Under the nose of a robot's forearm a spline nut turns, and this cover keeps fingers and dust away from it. The datum is the forearm's lower face, a ring 85 mm across with four M3 threads on a 76 mm circle. Below it, screw heads on a 56 mm circle reach 2 mm down, and measure 63 mm across over their outsides. The turning nut carries a rubber buffer, 37 mm across down to 36 mm and 28 mm across down to 41 mm. If the shaft overruns at the top, a 40 mm collar rises against that buffer and squeezes it, and must not touch the cover. The cover bears only the touch of a hand, is seen from all sides, and is needed 400 times a year.

The shape follows what it hides: a flange 85 mm across, a cone, and a sleeve 45 mm across that ends 37 mm below the face. The bore is 41 mm, so the collar would clear it by half a millimetre all round even if it squeezed the buffer that far.

It is moulded in ABS, which gives a clean outside without painting. Turning it from solid would waste most of the stock on every piece. The wall is 2.2 mm at flange and cone, and about 2 mm in the sleeve. Inner and outer corners are blended together, which keeps the wall even round the bends.

All faces have draft, and the mould half round the outside draws off downward, along the shaft. The flange is hollow inside, which leaves room for the screw heads; its rim and four small bosses run up to the forearm's face, so the M3 screws clamp solid plastic.

The part in build123d (millimetres):

```python
"""Nose cover."""

import math
from build123d import *

DRAFT = 1.2
CLEAR = {3: 3.4, 4: 4.5, 5: 5.5, 6: 6.6, 8: 9}


def circle_of(count, pcd, start=0):
    """Places on a bolt circle."""
    return [(pcd / 2 * math.cos(math.radians(start + 360 * k / count)), pcd / 2 * math.sin(math.radians(start + 360 * k / count))) for k in range(count)]


SKIRT_R = 42.5
COLLAR_WAY = 41  # the sleeve's bore, which clears the 40 mm collar that rises against the buffer
NOSE_D, NOSE_H, NOSE_FLANGE, NOSE_CONE_D, NOSE_CONE_H, NOSE_WALL = 45, 37, 4.5, 66, 16, 2.2
NOSE_SCREWS, NOSE_BLEND = circle_of(4, 76, 45), 1.2
CUT = Mode.SUBTRACT


def turned(profile, x=0, mode=Mode.ADD):
    """Revolves (radius, height) corners about the upright axis at x; a third number rounds its corner."""
    with BuildSketch(Plane.XZ.shift_origin((x, 0, 0))) as section:
        with BuildLine():
            Polyline(*[corner[:2] for corner in profile], close=True)
        make_face()
        for r, z, blend in (corner for corner in profile if len(corner) > 2):
            fillet(section.vertices().sort_by_distance((r, z, 0))[0], blend)
    revolve(section.sketch, Axis((x, 0, 0), (0, 0, 1)), mode=mode)


def bosses(d, z0, z1, at, mode=Mode.ADD):
    """Cast bosses with draft, d across at their free end z1."""
    root = d / 2 + abs(z1 - z0) * math.tan(math.radians(1.5 * DRAFT))
    with Locations(*[(x, y, (z0 + z1) / 2) for x, y in at]):
        Cone(*((root, d / 2) if z1 > z0 else (d / 2, root)), abs(z1 - z0), mode=mode)


def nose_profile():
    """Flange at z = 0, then the cone and the sleeve, with draft; the walls run into each other in blends."""
    r, bore, cone, w, low = NOSE_D / 2, COLLAR_WAY / 2, NOSE_CONE_D / 2, NOSE_WALL, -NOSE_FLANGE - NOSE_CONE_H
    hollow, full = NOSE_BLEND, NOSE_BLEND + w
    return [(SKIRT_R, 0), (SKIRT_R - 0.2, 1 - NOSE_FLANGE), (SKIRT_R - 1.3, -NOSE_FLANGE), (cone, -NOSE_FLANGE, hollow), (r + 0.3, low, hollow), (r, 1 - NOSE_H), (r - 0.8, -NOSE_H),
            (bore, -NOSE_H), (bore + 0.2, low + 1, full), (cone - 1, w - NOSE_FLANGE, full), (SKIRT_R - w - 0.3, w - NOSE_FLANGE, hollow), (SKIRT_R - w, 0)]


with BuildPart() as cover:
    turned(nose_profile())
    bosses(7, NOSE_WALL - NOSE_FLANGE, 0, NOSE_SCREWS)
    bosses(CLEAR[3], -NOSE_FLANGE, 0, NOSE_SCREWS, CUT)

result = cover.part
```
